1,600 of these are needed a year, eight to a wheel. Each is the fixed shaft of one small roller, held between two aluminium discs.

Measured from the roller's middle:
- Two drawn cup needle bearings HK 0408, without inner rings, centred at 20.6 mm on each side. The needles need a 4 h6 raceway.
- Near disc: a 3.98 mm hole from 26.1 mm, with a step down to 2.8 mm at 31.1.
- Far disc: a 4.02 mm hole from 26.1 mm, right through. The part goes in from here.
- An M2 set screw in the far disc closes at 45 degrees to the axis; its tip meets the part's end about 31 mm out.

One bearing can load it with 740 N. It must not turn or creep in the discs, and a depot must be able to drive it out. The rollers are greased and run indoors.

The needles run straight on this part, so its surface is a bearing race. That calls for 100Cr6, turned, hardened right through and ground.

Strength asks for the same steel. From the bearing's middle to the disc's support is about 5.5 mm, and a 4 mm round has 6.3 mm³: 740 × 5.55 / 6.3 = 650 MPa. A soft stainless pin would bend.

The body is 4.00 mm, which presses into the near disc with 0.02 mm. The last 5.65 mm at the far end are ground to 4.04 mm, as tight in the 4.02 mm hole. The body slips through that hole, so the far end only has to be pressed over its last few millimetres.

Both ends have a 1 mm cone at 45 degrees. The near one seats on the step. The far one offers the slanted set screw a face square to it, so the screw locks the pin inward. The length is 63 mm.

The model, in CadQuery:

```python
"""Roller pin. Hardened and ground: the needles run on it. Its head, on -z, lies in the far disc"""

import cadquery as cq

ROLLER_L = 50
THRUST_T = 0.5
THRUST_SUNK = 0.3
CORE_L = ROLLER_L - 2 * THRUST_SUNK
ROLLER_PLAY = 0.15  # at each end
PIN_D, PIN_L, PIN_CONE = 4, 63, 1  # h6, the raceway of the needles
PIN_PRESS = 0.02  # both ends are tight in the discs, which keeps the pin straight in its bearings
FAR_PIN_HOLE = PIN_D + 0.02
PIN_HEAD_D = FAR_PIN_HOLE + PIN_PRESS  # only the pin's last 5 mm grip in the far disc
THRUST_FLOOR = CORE_L / 2 + 2 * THRUST_T + ROLLER_PLAY

body, head, end = PIN_D / 2, PIN_HEAD_D / 2, PIN_L / 2
pin = (
    cq.Workplane("XZ")
    .polyline([
        (0, end),
        (body - PIN_CONE, end),
        (body, end - PIN_CONE),
        (body, -THRUST_FLOOR),
        (head, -THRUST_FLOOR),
        (head, PIN_CONE - end),
        (head - PIN_CONE, -end),
        (0, -end),
    ])
    .close()
    .revolve(360, (0, 0, 0), (0, 1, 0))
)

result = pin
```
